The saddle joins a laser marker's head to the moving column of its lift. Measure from the middle of the column's top, x right and y back.

The column is 56 x 25, hollow from x -16 to 19.5 and y -7.5 to 10. Two 2 mm pins stand 4 out of it at (±14, -10). The head's floor rests 12 above the column, in a recess 2 deep and 56.4 wide, which starts at y -63.2 and runs out at the rear, y 77. A cable with its plug comes up through the column and a window in the floor, x 4 to 25, y -6 to 9.

A 50 N hand leans on the head at y -185. For packing, the saddle's underside comes down to 2 mm over the fixed column's rim, where fingers may be. The lift motor raises this piece too, so save weight. We need 2,000 a year.

Screws enter this piece from both sides and pockets lighten it, so it is milled from 6061-T6. It measures 56 x 126 x 12 and fits the floor's recess with 0.2 of play.

Four M4 screws go down into the column, with their heads sunk 4.5 so that the floor lies flat. The hand tips the saddle about the column's front edge with 50 x 172.5 = 8,625 N mm. The rear pair, 19 behind that edge, takes at most 8,625/(2 x 19) = 227 N each from the hand. Four M5 screws go up into the head from below, ahead of the column, where a key reaches them.

A round hole and a short slot fit over the pins, so their pitch needn't match exactly. The window is 18 x 15. Two pockets leave a 3 mm floor and save nearly (22 + 46) x 41 x 9 mm³, about 66 g. The lower edge has a 1 mm radius for the sake of fingers, but that only blunts it and doesn't prevent a crush. Against that, from 25 mm over the rim the lift only creeps down, at 2 mm/s, while a button is held, and rises if it is let go.

The model, in CadQuery:

```python
"""Saddle."""

import cadquery as cq

INNER_W = 56
INNER_END_HOLES = [(x, y) for x in (-20.5, 23.5) for y in (-7.5, 6.5)]
INNER_DOWEL_HOLES = [(x, -10) for x in (-14, 14)]
SADDLE_L = 126
SADDLE_T = 12
SADDLE_R = 3
SADDLE_EDGE_R = 1
SADDLE_FLOOR, SADDLE_POCKETS, SADDLE_POCKET_R = 3, [((-11, 11), (-58, -17)), ((-23, 23), (17, 58))], 6
HEAD_HOLES = [(x, y) for x in (-18, 18) for y in (-23, -53)]  # the head is screwed to the saddle here
SADDLE_WINDOW_X = (0, 18)
WINDOW_Y = (-6, 9)
WINDOW_R = 4
CLEARANCE = {2: 2.2, 2.5: 2.9, 3: 3.4, 4: 4.5, 5: 5.5}
COUNTERBORE = {2.5: 5, 3: 6, 4: 7.5, 5: 9.5}
HEAD_SUNK = {2.5: 3, 3: 3.5, 4: 4.5, 5: 6}
DOWEL_SLIP, DOWEL_ROOM, DOWEL_SLOT = 0.02, 1, 0.6
DOWEL_D, DOWEL_L = 2, 8


def pocket(x, y, z, radius):
    """An upright pocket or window with a cutter's corners."""
    return (
        cq.Workplane("XY")
        .box(x[1] - x[0], y[1] - y[0], z[1] - z[0], centered=(True, True, False))
        .edges("|Z")
        .fillet(radius)
        .translate((sum(x) / 2, sum(y) / 2, z[0]))
    )


saddle = (
    cq.Workplane("XY")
    .box(INNER_W, SADDLE_L, SADDLE_T, centered=(True, True, False))
    .edges("|Z")
    .fillet(SADDLE_R)
    .faces("<Z")
    .edges()
    .fillet(SADDLE_EDGE_R)
    .cut(pocket(SADDLE_WINDOW_X, WINDOW_Y, (0, SADDLE_T), WINDOW_R))
)
for x, y in SADDLE_POCKETS:
    saddle = saddle.cut(pocket(x, y, (SADDLE_FLOOR, SADDLE_T), SADDLE_POCKET_R))

# A slip fit over a pair of dowels; the second hole is drawn out toward the first, so their pitch needn't agree.
dowel_hole_d = DOWEL_D + DOWEL_SLIP
dowel_depth = DOWEL_L / 2 + DOWEL_ROOM
bottom = cq.Workplane("XY")
saddle = (
    saddle.copyWorkplane(bottom)
    .pushPoints(INNER_DOWEL_HOLES[:1])
    .circle(dowel_hole_d / 2)
    .cutBlind(dowel_depth)
    .copyWorkplane(bottom)
    .pushPoints(INNER_DOWEL_HOLES[1:])
    .slot2D(DOWEL_SLOT + dowel_hole_d, dowel_hole_d)
    .cutBlind(dowel_depth)
)

# M4 screws from above
saddle = (
    saddle.copyWorkplane(cq.Workplane("XY", origin=(0, 0, SADDLE_T)))
    .pushPoints(INNER_END_HOLES)
    .cboreHole(CLEARANCE[4], COUNTERBORE[4], HEAD_SUNK[4])
)

# M5 screws from below
saddle = (
    saddle.copyWorkplane(bottom)
    .pushPoints(HEAD_HOLES)
    .circle(CLEARANCE[5] / 2)
    .cutBlind(SADDLE_T)
    .copyWorkplane(bottom)
    .pushPoints(HEAD_HOLES)
    .circle(COUNTERBORE[5] / 2)
    .cutBlind(HEAD_SUNK[5])
)

result = saddle
```
